The last stage of a planetary reducer drives this piece, which passes the torque to a long tubular shaft. Lengths run from its planet-side face.

- Four planets run on ground pins, 3.98 × 16 mm, on a 12.6 mm radius at 90°. The pins stand out 8.3 mm.
- The previous stage's shaft ends in a 3.98 mm journal, 7 mm long, and needs support in the middle. A bronze bush 4 × 8 × 8 is available.
- Output bearing 6901 (12 × 24 × 6) starts at 9 mm; its inner ring turns with this part.
- A lip seal for a 12 mm shaft lies from 18 to 25 mm.
- The tubular shaft starts at 28 mm. It has a hexagonal socket, 10.1 mm across flats and 15 mm deep, and a 3 mm cross pin at 35 mm.
- Surrounding bore: 38.6 mm.
- Torque: 8 N m, both directions. 250 a year.

Disc, bearing seat and seal track must run true to each other, so they are turned on one piece of 42CrMo4, 42 mm long.

The disc is 36 mm across and 8 mm thick. Its four reamed 3.96 mm holes grip the pins by 0.02 mm. Each pin passes 8 / (4 × 0.0126) = 159 N.

A blind 8 mm bore, 9 mm deep, holds the bush for the previous stage's journal. A 15 mm step, 1 mm long, is the bearing's shoulder. The 12 mm journal runs on for 19 mm, so the seal uses the same diameter. It is 0.005 mm oversize, since the inner ring must turn with it.

The end is milled to a hexagon of 10 mm across flats and 14 mm long, with a 3 mm cross hole at its middle. Taken as a 10 mm round bar with that hole, it has 196 - 3 × 10²/6 = 146 mm³, so 8 N m give 55 MPa. The pressed pin holds the shaft in place and takes the torque first; the hexagon takes over once its 0.1 mm of play is used up.

CAD program (OpenSCAD, mm):

```openscad
// Output carrier.

$fn = 96;

EDGE = 0.3;  // lead-in
PIN_D = 3;
OUTPUT_BEARING = [12, 24, 6];
SEAT = 0.005;
GEAR_M = 0.6;
SUN_TEETH = 18;
PLANET_TEETH = 24;
GEAR_W = 8;
PLANETS = [3, 4];  // in the first and the second stage
PLANET_R = GEAR_M * (SUN_TEETH + PLANET_TEETH) / 2;
PLANET_PIN_D = 3.98;
BUSH_SEAT = 8;
PIN_SEAT = PLANET_PIN_D - 0.02;
CARRIER = [36, 8];  // disc
HEX_AF = 10;
HEX_D = 11.5;
HEX_L = 14;
COLLAR = [15, 1];
JOURNAL = [OUTPUT_BEARING[0] + SEAT, 19];

collar_top = CARRIER[1] + COLLAR[1];
shoulder = collar_top + JOURNAL[1];
top = shoulder + HEX_L;
eps = 0.01;

// The half section of the turned piece, to be revolved about z.
module half_section() {
    r = CARRIER[0] / 2;
    collar_r = COLLAR[0] / 2;
    collar_edge = COLLAR[1] / 4;
    journal_r = JOURNAL[0] / 2;
    hex_r = HEX_D / 2;
    bush_r = BUSH_SEAT / 2;

    polygon([
        // outside
        [r - EDGE, 0],
        [r, EDGE],
        [r, CARRIER[1] - EDGE],
        [r - EDGE, CARRIER[1]],
        [collar_r, CARRIER[1]],
        [collar_r, collar_top - collar_edge],
        [collar_r - collar_edge, collar_top],
        [journal_r, collar_top],
        [journal_r, shoulder - (journal_r - hex_r)],
        [hex_r, shoulder],
        [hex_r, top - EDGE],
        [hex_r - EDGE, top],
        // inside
        [0, top],
        [0, GEAR_W + 1],
        [bush_r, GEAR_W + 1],
        [bush_r, EDGE],
        [bush_r + EDGE, 0]
    ]);
}

module hexagon(play = 0) {
    circle(r = (HEX_AF + play) / 2 / cos(30), $fn = 6);
}

// What is milled away round the hexagon.
module round_hexagon() {
    difference() {
        circle(r = HEX_AF);
        hexagon();
    }
}

difference() {
    rotate_extrude() half_section();

    translate([0, 0, shoulder])
        linear_extrude(HEX_L + eps) round_hexagon();

    for (k = [0 : PLANETS[1] - 1])
        rotate([0, 0, k * 360 / PLANETS[1]])
            translate([PLANET_R, 0, -eps])
                cylinder(d = PIN_SEAT, h = CARRIER[1] + 2 * eps);

    // the drive shaft's pin, square to a flat of the hexagon
    translate([0, 0, shoulder + HEX_L / 2])
        rotate([90, 0, 0])
            cylinder(d = PIN_D, h = HEX_AF + 2 * eps, center = true);
}
```
